- Covers the screws of a seam between two links of a robot wrist, against spatter, oil and splashes.
- It lies in a groove with a Ø85 floor, 8 mm wide, beside a surface of Ø88. On the tool end, one of its four places on each arm, the groove's edge toward the tool is only Ø87.
- Eight countersunk M3 screws lie on the groove's middle line, in sinks about 7 mm across.
- A key slot 3 mm wide also opens into the floor, from one edge of the groove to 6 mm in. Its pin ends 0.5 mm below the floor.
- It goes on last, over a finished joint that measures 92 × 124 mm from the side, and comes off again for service without tools that scratch paint.
- Nothing may stand proud of the links, where a sleeve or a cable could catch.
- 2,400 a year.

Going on over a finished joint rules out anything stiff. The joint is at most 2 × (92 + 124) = 432 mm round, while the groove's floor is 267 mm, so a closed ring must stretch by some 60 %. Rubber does that easily, and NBR also stands oil.

A closed ring has no clasp or joint that could leak or catch. It is 1.5 mm thick, which fills the groove flush to Ø88, and 8 mm wide, so that about half a millimetre is left beyond each screw's sink. I mould it about 1 % smaller than its seat. That keeps it tight over the screws without making it creep or thin out. The section is a plain rectangle, pressed in a shut mould.

On the tool end an edge of Ø87 leaves the ring 0.5 mm proud, where a sleeve could catch. A thinner ring would lie too deep in the other three places, so I have asked the tool end's designer to turn that edge to Ø88. With that, the same ring is flush in all four.

The part in CadQuery (millimetres):

```python
"""Small band."""

import cadquery as cq

BAND_T, BAND_STRETCH = 1.5, 0.01  # a band is moulded smaller than its seat by this share
neck_d, band_w = 88, 8

bore = round((neck_d - 2 * BAND_T) * (1 - BAND_STRETCH), 1)

result = cq.Workplane("XY").circle(bore / 2 + BAND_T).circle(bore / 2).extrude(-band_w)
```
